Between a robot's forearm and its wrist we need a plate that carries two small motors and closes the wrist's oil-filled gear room.

Positions are (y, z) from the forearm's axis, in mm:
- motors at (−62.5, −40.5) and (−59.5, 15.0): pilot 40, four M4 screws on a 63 circle at 45°, flange 6 thick, with an O-ring of 45 × 2 in its face;
- a cable pipe of 53.4 on the axis, with 0.3 of room all round;
- four M8 bolts that clamp forearm, plate and wrist: (−17, 44), (26, 38), (26, −50), (−10, −62);
- two 5 mm dowels: (5, 44), (9, −60);
- two M5 screws into the wrist: (−72, 50), (−70, −74); their heads lie in notches of the forearm's motor cover.

The forearm and its motor cover share one outline: y −102 to 48, z −82 to 60, with corners of 30 toward the motors and 26 away from them. Only a pad on top of the forearm, from y −58 to 20, stands 1.5 above it. The wrist's rear face differs: toward the motors it lies up to 2 outside that outline, and round the pipe up to 4.5 inside it below and 2 above. The gear shafts end 9 mm in front of the motors' faces. Each motor reacts with up to 2.6 N m. The motors' gears mesh with wheels in the wrist, so their places matter. 200 a year.

Thickness comes first. The gear shafts end 9 mm from the motors' faces, so the plate is 8 mm, which leaves them 1 mm. That is also enough for the motors: an M4 × 12 screw through a 6 mm flange gets 6 mm of thread.

It is milled from 6061 plate, with the forearm's outline, 150 by 142 mm, so that joint is flush when painted, but for the pad on top of the forearm, which stands 1.5 mm above the plate. The wrist's joint is not: there the wrist stands out by up to 2 mm toward the motors, and the plate by up to 4.5 mm below the pipe. The M8 bolts squeeze it between two broad faces, and their load passes straight through as pressure.

The gear mesh depends on where the motors sit relative to the wrist. Both 40 mm pilot seats are bored through, and two reamed holes of 5.03 mm locate the plate on the dowels. The M5 holes let it be fixed to the wrist first, so that the gears can be fitted on the bench. Each motor's O-ring seals its pilot seat. The M4 threads go through into the oil, so their screws need thread lock, and the flat joint needs sealant.

The model, in build123d:

```python
"""Wrist motor plate. x runs forward along the forearm's axis from the elbow: the motors' faces lie at x = 535, the wrist's at 543."""

import math
from typing import NamedTuple
from build123d import *

FRONT = Plane.YZ
CENTRE = (0, 0)
DRAFT = 1.2
DRILL_POINT = math.tan(math.radians(20))  # height over radius of a 140 degree point
LEAD_IN = 0.5  # chamfer on bores
DOWEL_FREE = 5.03
PITCH = {3: 0.5, 4: 0.7, 5: 0.8, 6: 1, 8: 1.25, 10: 1.5, 12: 1.75, 16: 2}
CLEARANCE = {3: 3.4, 4: 4.5, 5: 5.5, 6: 6.6, 8: 9, 10: 11, 12: 13.5, 16: 18}
COUNTERBORE = {3: 6.5, 4: 8, 5: 10, 6: 11, 8: 15, 10: 18, 12: 20, 16: 30}


class Bore(NamedTuple):
    """A stepped bore from the face at start; steps are (diameter, level at which it ends), and the first so many have a lead-in of this edge, but for the sharp ones."""

    plane: Plane
    centre: tuple
    start: float
    steps: list
    through: bool = False
    lead_ins: int = 5
    sharp: tuple = ()
    edge: float = LEAD_IN


class Holes(NamedTuple):
    """Like holes from start to end. kind: plain, clear (for a screw of size d), sunk, tapped or reamed; seat: the floor of a counterbore; wide: its diameter, if not the usual one."""

    plane: Plane
    spots: list
    start: float
    end: float
    d: float
    kind: str
    through: bool = True
    seat: float | None = None
    pitch: float | None = None
    wide: float | None = None


class Gear(NamedTuple):
    module: float
    teeth: int
    start: float
    end: float

    @property
    def tip(self):
        return self.module * (self.teeth + 2)

    @property
    def backlash(self):
        return 0.05 * self.module


class Hypoid(NamedTuple):
    """A high-ratio hypoid set: a pinion of so many starts passes the ring's axis at an offset and works so deep in its face, from radius inner to outer."""

    starts: int
    teeth: int
    offset: float
    inner: float
    outer: float
    tip: float
    deep: float

    @property
    def ratio(self):
        return self.teeth // self.starts

    @property
    def reach(self):
        """Along the pinion, from the middle of the mesh to abreast of the ring's axis."""
        return math.sqrt((self.inner + self.outer) ** 2 / 4 - self.offset ** 2)

    @property
    def stand_off(self):
        """From the pinion's axis to the tips of the ring's teeth."""
        return self.tip / 2 - self.deep

    @property
    def lead(self):
        return 2 * math.pi * abs(self.offset) / (self.ratio - 2 * self.reach / (self.tip - self.deep))


class Servo(NamedTuple):
    """A servo motor: its flange lies on z = 0 and its keyed shaft points to +z."""

    frame: float
    length: float
    cap: float
    flange: float
    pilot: float
    circle: float
    screw: int
    shaft: int
    collar: float
    reach: float
    end_screw: int
    plug: float  # the power socket on its side; 0 if both sockets are in the rear face
    corner: float


def polar(radius, angle, centre=CENTRE):
    return centre[0] + radius * math.cos(math.radians(angle)), centre[1] + radius * math.sin(math.radians(angle))


def circle_of(d, count, first=0.0, centre=CENTRE):
    return [polar(d / 2, first + 360 * k / count, centre) for k in range(count)]


def tapped(plane, spots, start, end, d, through=False, **more):
    return Holes(plane, spots, start, end, d, "tapped", through, **more)


def clear(plane, spots, start, end, d, seat=None):
    return Holes(plane, spots, start, end, d, "clear", True, seat)


def motor_spots(motor, centre):
    return circle_of(motor.circle, 4, 45, centre)


def centre_distance(a, b):
    return a.module * (a.teeth + b.teeth) / 2


TINY = Servo(frame=55, length=103, cap=20, flange=6, pilot=40, circle=63, screw=4, shaft=9, collar=4, reach=22, end_screw=4, plug=0, corner=6.5)
WRIST_PINION, WRIST_WHEEL = Gear(1, 20, 12, 22.5), Gear(1, 25, 549.5, 557.5)
J5_HYPOID = Hypoid(1, 60, -27, 44, 57, 15.6, 1.8)
J6_HYPOID = Hypoid(2, 40, 15, 27, 38, 13.6, 1.8)
FOREARM_FRONT = 535
WRIST_REAR = 543
FLANK, BACK, BELLY, CROWN = 102, 48, -82, 60  # the section: toward the motors, away from them, below and above the axis
FLANK_R, BACK_R = 30, 26
WRIST_BOLT_SPOTS = [(-17, 44), (26, 38), (26, -50), (-10, -62)]
WRIST_DOWEL_SPOTS = [(5, 44), (9, -60)]
J5_SHAFT_LEVEL, SHAFT_LEVEL = 80.5, 82  # from the forearm's axis across to the gear shafts of the wrist's joints, J5 and J6
J5_SHAFT_AT, J6_SHAFT_AT = (-J5_SHAFT_LEVEL, J5_HYPOID.offset), (-SHAFT_LEVEL, J6_HYPOID.offset)
J5_MOTOR_ANGLE = -37
J5_MOTOR_AT = polar(centre_distance(WRIST_PINION, WRIST_WHEEL), J5_MOTOR_ANGLE, J5_SHAFT_AT)
J6_MOTOR_AT = polar(centre_distance(WRIST_PINION, WRIST_WHEEL), 0, J6_SHAFT_AT)
WRIST_PLATE_SPOTS = [(-72, 50), (-70, -74)]
WRIST_PLATE_SEATS = [Bore(FRONT, spot, FOREARM_FRONT, [(d, WRIST_REAR)], True) for spot, d in ((CENTRE, 54), (J5_MOTOR_AT, TINY.pilot), (J6_MOTOR_AT, TINY.pilot))]
WRIST_PLATE_THREADS = tapped(FRONT, motor_spots(TINY, J5_MOTOR_AT) + motor_spots(TINY, J6_MOTOR_AT), FOREARM_FRONT, WRIST_REAR, 4, True)
WRIST_PLATE_HOLES = [clear(FRONT, WRIST_BOLT_SPOTS, FOREARM_FRONT, WRIST_REAR, 8), clear(FRONT, WRIST_PLATE_SPOTS, FOREARM_FRONT, WRIST_REAR, 5),
                     Holes(FRONT, WRIST_DOWEL_SPOTS, FOREARM_FRONT, WRIST_REAR, DOWEL_FREE, "reamed")]


def outline(corners, inset=0.0):
    """A closed wire through corners (u, v, radius), drawn in by inset."""
    points = [Vector(c[0], c[1]) for c in corners]
    hand = math.copysign(1, sum(a.cross(b).Z for a, b in zip(points, points[1:] + points[:1])))
    turns = []
    for k, (p, c) in enumerate(zip(points, corners)):
        a, b = (p - points[k - 1]).normalized(), (points[(k + 1) % len(points)] - p).normalized()
        angle = math.atan2(a.cross(b).Z, a.dot(b))
        p = p + Vector(-a.Y - b.Y, a.X + b.X) * (hand * inset / (1 + a.dot(b)))
        if len(c) > 2 and c[2]:
            r = max(c[2] - inset * hand * math.copysign(1, angle), 1)
            reach = r * math.tan(abs(angle) / 2)
            turns.append((p - a * reach, p + (b - a).normalized() * (r / math.cos(angle / 2) - r), p + b * reach))
        else:
            turns.append((p,))
    edges = []
    for here, after in zip(turns, turns[1:] + turns[:1]):
        if len(here) == 3:
            edges.append(Edge.make_three_point_arc(*here))
        if (after[0] - here[-1]).length > 1e-6:
            edges.append(Edge.make_line(here[-1], after[0]))
    return Wire(edges)


def sketch(plane, corners, level, inset=0.0):
    return plane.offset(level) * Face(outline(corners, inset))


def pad(plane, corners, start, end, mode=Mode.ADD):
    """Extrudes an outline from one level to another."""
    return extrude(sketch(plane, corners, min(start, end)), abs(end - start), dir=plane.z_dir, mode=mode)


def spin(plane, centre, section, mode=Mode.ADD):
    """Revolves a half section (radius, level, corner radius) about the plane's normal through centre."""
    origin = plane.from_local_coords(centre)
    half = Plane(origin, x_dir=plane.x_dir, z_dir=-plane.y_dir) * Face(outline(section))
    return revolve(half, Axis(origin, plane.z_dir), mode=mode)


def staircase(start, steps):
    points = []
    for step in steps:
        points += [(step[0] / 2, start), (step[-2] / 2, step[-1])]
        start = step[-1]
    return [p for k, p in enumerate(points) if not k or p != points[k - 1]]


def broken(points, edge, hand, sharp=()):
    """The open line with a chamfer on each square corner that turns to the given hand, but for the sharp ones."""
    line = [points[0]]
    for before, p, after in zip(points, points[1:], points[2:]):
        a, b = Vector(p) - Vector(before), Vector(after) - Vector(p)
        size = min(edge, 0.4 * a.length, 0.4 * b.length)
        a, b = a.normalized(), b.normalized()
        line += [(p[0] - a.X * size, p[1] - a.Y * size), (p[0] + b.X * size, p[1] + b.Y * size)] if size > 0.1 and a.cross(b).Z * hand > 0.99 and p not in sharp else [p]
    return line + [points[-1]]


def bore_line(bore):
    """A Bore as (radius, level)."""
    way, line = math.copysign(1, bore.steps[0][1] - bore.start), staircase(bore.start, bore.steps)
    return broken([(999, bore.start), *line[:2 * bore.lead_ins]], bore.edge, -way, [line[2 * k] for k in bore.sharp])[1:] + line[2 * bore.lead_ins:]


def drill_size(holes):
    if holes.kind == "tapped":
        return round(holes.d - (holes.pitch or PITCH[holes.d]) + 0.001, 1)
    if holes.kind == "reamed":
        return round(holes.d - (0.2 if holes.d < 13 else 0.5), 1)
    return CLEARANCE[holes.d] if holes.kind in ("clear", "sunk") else holes.d


def drill_depth(holes):
    """How deep the drill's full diameter goes: three pitches past a blind thread, 1 mm past a reamer."""
    past = 3 * (holes.pitch or PITCH[holes.d]) if holes.kind == "tapped" else holes.kind == "reamed"
    return abs(holes.end - holes.start) + past * (not holes.through)


def hole_line(holes):
    """One of the Holes as (radius, depth)."""
    r, deep, core = (holes.d if holes.kind in ("tapped", "reamed") else drill_size(holes)) / 2, abs(holes.end - holes.start), drill_size(holes) / 2
    line = [(r, 0)]
    if holes.seat is not None:
        wide, seat = (holes.wide or COUNTERBORE[holes.d]) / 2, abs(holes.seat - holes.start)
        line = [(wide, 0), (wide, seat), (r, seat)]
    if holes.kind == "sunk":  # ISO 10642
        line = [(1.12 * holes.d, 0), (r, 1.12 * holes.d - r)]
    line.append((r, deep))
    if drill_depth(holes) > deep:
        line += [(core, deep), (core, drill_depth(holes))]
    return [(0, 0), *line, (0, drill_depth(holes) + (0 if holes.through else core * DRILL_POINT))]


def bore(*bores):
    for one in bores:
        line = bore_line(one)
        spin(one.plane, one.centre, [(0, one.start), *line, (0, line[-1][1])], Mode.SUBTRACT)


def drill(*patterns):
    for holes in patterns:
        way = math.copysign(1, holes.end - holes.start)
        cutter = Solid.revolve(Plane.XZ * Face(outline([(r, way * depth) for r, depth in hole_line(holes)])), 360, Axis.Z)
        add([holes.plane.location * Pos(u, v, holes.start) * cutter for u, v in holes.spots], mode=Mode.SUBTRACT)


def forearm_corners(flank=FLANK, back=BACK, belly=BELLY, crown=CROWN, flank_r=FLANK_R, back_r=BACK_R, parting=0):
    """The outline of forearm and plate, with draft to both sides of the parting."""
    a, b = (math.tan(math.radians(DRAFT)) * run for run in (flank - parting, back + parting))
    return [(-flank, belly + a, flank_r), (-parting, belly, 0), (back, belly + b, back_r), (back, crown - b, back_r), (-parting, crown, 0), (-flank, crown - a, flank_r)]


with BuildPart() as part:
    pad(FRONT, forearm_corners(), FOREARM_FRONT, WRIST_REAR)
    bore(*WRIST_PLATE_SEATS)
    drill(*WRIST_PLATE_HOLES, WRIST_PLATE_THREADS)

result = part.part
```
